Holding a 0.5 kg switching device on a 35 mm rail, this slider catches the rail's lower lip, 1 to 1.5 mm thick, whose edge lies 17.3 to 17.6 mm below mid-height and whose front face rests 4.8 mm in front of the device's rear face. It runs in a plastic channel 13 mm wide and 5.5 deep, in front of whose rear lips (10 mm apart, 1.5 thick, 18.4 to 29.5 mm below mid-height) it must stay; a spring of 3.2 mm outer diameter and 2.1 N/mm pushes it up from a post that spans 34 to 35.6 mm below mid-height and ends 1.9 mm from the rear face, giving 8.5 N at 13 mm length. Two ribs, 3.7 mm apart beside the spring, reach up from the post to 29.6 mm below mid-height and stop the slider's body there. The lip must push it aside when the device is swung on, a screwdriver from the front must withdraw it through a notch that starts 36.4 mm below mid-height, and 200,000 are needed a year.

A small sliding part with a snap feature suits PA6, moulded in a plain two-part tool.

The body is 12.4 mm wide, for 0.3 mm of play at each side, and runs in front of the lips. A 9.4 mm tail passes between them. The nose has a ramp at the rear, so the rail lip pushes it back as the device swings on. Its front face slopes and wedges either lip thickness against the groove's floor.

The spring sits in a pocket that ends 21 mm below mid-height, which gives the 13 mm length. A barb on the tail snaps over the post by 0.7 mm and then stops the latch against the spring. On 8.6 mm of tail, 1.4 thick, that strains it by about 2% (1.5 x 1.4 x 0.7 / 8.6²). The screwdriver's eye is 5 x 2.5 mm and lies in the notch. Pulling back 2.6 mm takes the nose to 18.0 mm, clear of the lip.

The model, in CadQuery:

```python
"""Rail latch."""

import cadquery as cq

DRAFT = 0.5
WALL = 1.2
PLAY = 0.2
END = 42.5
CHANNEL_W = 13
FLOOR = 5.5
RAIL_Y = 17.8
RAIL_Z = 4.8
RAIL_LIP = 1.7
HOOK_Z = (0.6, RAIL_Z - RAIL_LIP)
JAW_RUN, JAW_RISE = 0.5, 0.9  # the nose's slope, 1.5 times this size, presses lips of 1 to 1.5 onto the groove's floor
LIP_X = (5, CHANNEL_W / 2)
LIP_Z = 1.5
POST_Y, POST_Z, LATCH_BARB = (-34, -35.6), 1.9, 0.7  # post of the base: seat of the spring, and stop for the barb
LATCH_W, TAIL_W, TAIL_Z, LATCH_HEEL = CHANNEL_W - 0.6, 2 * LIP_X[0] - 0.6, (0.3, LIP_Z + PLAY), -27
LATCH_SEAT = -21
NOSE_Y, NOSE_REACH, NOSE_LAND, RAMP_Y = -15.4, 1, 0.3, -17.6  # a rail holds the nose 0.5 to 1.1 mm back, against the spring
LATCH_SPRING = dict(wire=0.5, outer=3.2, active_coils=15, free_length=17, fitted_length=LATCH_SEAT - POST_Y[0])


def block(width, y, z, draft=DRAFT, at=(0,)):
    """Blocks of a width in x between the limits y and z, at each x in at.
    They narrow by the draft, from the first limit of z to the second."""
    return (
        cq.Workplane("XY", origin=(0, sum(y) / 2, z[0]))
        .pushPoints([(x, 0) for x in at])
        .rect(width, abs(y[1] - y[0]))
        .extrude(z[1] - z[0], taper=draft)
    )


def jaw(corners, width):
    """A part of the rail mount: its outline in y and z, centred in x."""
    return cq.Workplane("YZ").polyline(corners).close().extrude(width / 2, both=True)


# A slider with a ramped nose; the barb on its tail snaps behind the post, and a screwdriver pulls its eye
back, top, shoulder, tail = TAIL_Z[1], FLOOR - PLAY, -RAIL_Y - PLAY, PLAY - END
face, root = HOOK_Z[1], NOSE_Y - NOSE_REACH

nose = jaw(
    [
        (NOSE_Y, face - NOSE_LAND),
        (NOSE_Y, face),
        (root, face),
        (root - 1.5 * JAW_RUN, face + 1.5 * JAW_RISE),
        (shoulder - 1, face + 1.5 * JAW_RISE),
        (shoulder - 1, TAIL_Z[0]),
        (RAMP_Y, TAIL_Z[0]),
    ],
    TAIL_W,
)
barb = jaw(
    [
        (POST_Y[1], back),
        (POST_Y[1], POST_Z + LATCH_BARB),
        (POST_Y[1] - 0.6, POST_Z + LATCH_BARB),
        (POST_Y[1] - 2.2, back),
    ],
    LATCH_SPRING["outer"],
)

latch = (
    block(LATCH_W, (shoulder, LATCH_HEEL), (back, top))
    .union(block(TAIL_W, (shoulder, tail), TAIL_Z, draft=0))
    .union(nose)
    .union(barb)
    .cut(block(LATCH_SPRING["outer"] + 0.5, (LATCH_SEAT, LATCH_HEEL - 1), (top, back)))
    .cut(block(2, (shoulder - WALL, LATCH_HEEL + WALL), (top, back + WALL), at=(-4, 4)))
    .cut(block(5, (tail + 1.5, tail + 4), TAIL_Z, draft=0))
)

result = latch
```
